Cartons of up to 10.4 kg arrive at the end of a powered roller conveyor at 0.64 m/s and must stop there, square and always in the same place, until a robot lifts them off. The roller tops are 775 mm above the floor. Two cross bars at the conveyor's end offer M8 threads 150 mm to each side of the centre line, at 635 and 700 mm. The open ends of the side channels, from 604 to 769 mm high and 457 mm apart over their outsides, should be covered too, since people work beside them. A hundred a year.

One flat plate can stop the case and close off the conveyor's end. It is laser-cut from 4.76 mm steel, 457 mm wide and 194 mm high, with four 9 mm holes for the bolts.

The upper edge stands 19 mm above the rollers. That catches the bottom edge of a carton, where it is stiffest, and leaves little for the robot to lift over. The lower edge reaches 4 mm below the channels and covers their sharp ends; the plate's own corners are rounded to 6 mm.

A case brings only 0.5 x 10.4 x 0.64² = 2.1 J. Above the upper bolts the plate stands free for 94 mm, and across the bolt holes it would yield at about 4 kN on its edge, so it needs no ribs or bends.

The part in CadQuery (millimetres):

```python
"""End stop, drawn lying flat: x runs across the conveyor from its centre line, y is the height above the floor, and z = 0 is the face on the cross bars."""

import cadquery as cq

CLEAR = {3: 3.4, 4: 4.5, 5: 5.5, 6: 6.6, 8: 9, 10: 11}  # clearance holes
ROLLERS = 28
ROLLER_PITCH = 76.2
ROLLER_TOP = 775
CONVEYOR_L = ROLLERS * ROLLER_PITCH
BETWEEN_RAILS = 381
RAIL_FLANGE = 38
RAIL_H = 165
FRAME_Y = BETWEEN_RAILS / 2 + RAIL_FLANGE
RAIL_TOP = ROLLER_TOP - 6
RAIL_LOW = RAIL_TOP - RAIL_H
TIE = 25.4
TIES = [(side * (CONVEYOR_L - TIE) / 2, z) for side in (-1, 1) for z in (635, 700)] + [(0, 635)]
END_STOP = dict(low=RAIL_LOW - 4, high=RAIL_TOP + 25, t=4.76, bolts=150)

END_STOP_BOLTS = [(side * END_STOP["bolts"], z) for side in (-1, 1) for _, z in TIES[:2]]

plate = (
    cq.Workplane("XY")
    .center(0, (END_STOP["low"] + END_STOP["high"]) / 2)
    .rect(2 * FRAME_Y, END_STOP["high"] - END_STOP["low"])
    .extrude(END_STOP["t"])
    .edges("|Z")
    .fillet(6)
)
bolt_holes = cq.Workplane("XY").pushPoints(END_STOP_BOLTS).circle(CLEAR[8] / 2).extrude(END_STOP["t"])

result = plate.cut(bolt_holes)
```
